When a pipetting ram reaches its lowest point, two bumpers on it must land on something solid. That is the lug's job, one on each of two carriage legs. One design should serve both sides; 120 a year.

Datum, for the right leg: x from midway between the legs, y back from the ram column's rear face, z from the landing height. The leg's inner side is at x 37 and its front face at y 12. It has M5 threads at y 18.5, z -9 and -53. The bumper is 12 mm across, centred at x 30, y 6.5.

Rail blocks on the leg's front start at x 38.5. A nut arm moves up and down between the legs, out to x 22, and the column slides past at y 0. With the drive at its peak, each bumper lands with 1,200 N.

The bumper lands ahead of the leg, so the lug must reach forward from the leg's inner side. A plain block does it: 12 x 25 x 62 mm of 6061-T6 flat bar, sawn, drilled, counterbored and anodised. It stays 1 mm off the column, 3 mm off the nut arm and 1.5 mm off the rail blocks, and its top lies under almost the whole bumper.

The load acts 12 mm ahead of the screws. Each of the two M5 screws takes 600 N downward, and the 14.4 N m of twist adds 330 N sideways over their 44 mm spacing. Together that is 680 N, or 48 MPa on 14.2 mm²; the bumper's 7 mm offset inward adds some 150 N of pull.

The screws lie 22 mm above and below the middle, so the same lug, turned over, fits the other leg. Counterbores 5.5 mm deep sink the 5 mm heads, which keeps them out of the nut arm's way.

CAD program (build123d, mm):

```python
"""Z stop lug, as it sits on the right leg. It reaches forward from the leg's inner side, clear of the rail blocks.

The origin is on the leg's side, at the lug's front and half its height: x 37, y 1, z -31 from the brief's datum.
"""

from dataclasses import dataclass, replace
from build123d import *

UP = (0, 0, 1)
LEFT = (-1, 0, 0)
REAR = (0, 1, 0)
SIDES = (-1, 1)
LOW = (Align.CENTER, Align.CENTER, Align.MIN)
CLEAR = {2.5: 2.9, 3: 3.4, 4: 4.5, 5: 5.5, 6: 6.6}
COUNTERBORE = {2.5: 5.2, 3: 6.2, 4: 8.2, 5: 9.5, 6: 11}
SHEET = 1.5


@dataclass(frozen=True)
class Rail:
    """A profile rail and its block, by the catalogue's sizes."""

    width: float
    height: float
    pitch: float
    screw: float
    sink: float
    top: float
    gap: float
    block_w: float
    block_l: float
    holes: tuple
    thread_depth: float


RAIL_12 = Rail(12, 8, 25, 3, 4.5, 13, 3, 27, 45.4, (20, 20), 3.5)
SLAB = 12  # thickness of the ram column
COVER_Y = (-60, 94)
RAM_FACE = COVER_Y[0] + SHEET
RAM_BACK = RAM_FACE + SLAB
Z_RAIL_X = 52
Z_RAIL_MID = 592.5
Z_BLOCKS = (593, 662)
Z_GROOVE = 1
LEG_FACE = RAM_BACK - Z_GROOVE + RAIL_12.top
STOP_LUG = (12, 25, 62)
STOP_LUG_Y = RAM_BACK + 1


@dataclass(frozen=True)
class Screws:
    """Like screws. Each spot is the seat under a head and the way from tip to head; grip is what they pass before their thread."""

    d: float
    length: int
    grip: float
    spots: tuple
    head: str = "Cap"

    @property
    def places(self):
        return [Plane(at, z_dir=way).location for at, way in self.spots]

    def on(self, *frames):
        return replace(self, spots=tuple((point(f, at), heading(f, way)) for f in frames for at, way in self.spots))

    def both_sides(self):
        return replace(self, spots=self.spots + tuple(((-at[0], *at[1:]), (-way[0], *way[1:])) for at, way in self.spots))


def point(frame, at=(0, 0, 0)):
    return tuple(round(v, 4) for v in (frame * Pos(*at)).position)


def heading(frame, way):
    return tuple(round(b - a, 4) for a, b in zip(point(frame), point(frame, way)))


def screws(d, length, grip, way, seats, head="Cap"):
    return Screws(d, length, grip, tuple((seat, way) for seat in seats), head)


def square(x, y=None):
    return [(i * x / 2, j * (y or x) / 2) for i in SIDES for j in SIDES]


def block_screws(rail, length):
    """They go one diameter into the hardened block, or as deep as its holes allow."""
    grip = length - min(rail.screw, rail.thread_depth - 0.5)
    return screws(rail.screw, length, grip, UP, [(x, y, rail.top + grip) for x, y in square(*rail.holes)])


Z_RAILS = [Plane((s * Z_RAIL_X, RAM_BACK - Z_GROOVE, Z_RAIL_MID), UP, REAR).location for s in SIDES]
Z_BLOCKS_AT = [rail * Pos(z - Z_RAIL_MID, 0, 0) for rail in Z_RAILS for z in Z_BLOCKS]
Z_BLOCK_SCREWS = block_screws(RAIL_12, 16).on(*Z_BLOCKS_AT)
STOP_LUG_SCREWS = screws(5, 16, STOP_LUG[0] - 5.5, LEFT, [(5.5 - STOP_LUG[0], LEG_FACE + Z_BLOCK_SCREWS.grip / 2 - STOP_LUG_Y, s * 22) for s in SIDES])


def block(xs, ys, zs, mode=Mode.ADD):
    with Locations((min(xs), min(ys), min(zs))):
        Box(abs(xs[1] - xs[0]), abs(ys[1] - ys[0]), abs(zs[1] - zs[0]), align=Align.MIN, mode=mode)


def about(middle, size):
    return (middle - size / 2, middle + size / 2)


def disc(d, z0, z1, places=((0, 0),), mode=Mode.ADD):
    with Locations(*places), Locations((0, 0, min(z0, z1))):
        Cylinder(d / 2, abs(z1 - z0), align=LOW, mode=mode)


def hole(d, z0, z1, places=((0, 0),)):
    disc(d, z0, z1, places, Mode.SUBTRACT)


def clearance(joint, sunk=0):
    hole(CLEAR[joint.d], 0, -joint.grip - 1, joint.places)
    if sunk:
        hole(COUNTERBORE[joint.d], 0, sunk, joint.places)


with BuildPart() as lug:
    block((-STOP_LUG[0], 0), (0, STOP_LUG[1]), about(0, STOP_LUG[2]))
    clearance(STOP_LUG_SCREWS, sunk=STOP_LUG[0])

result = lug.part
```
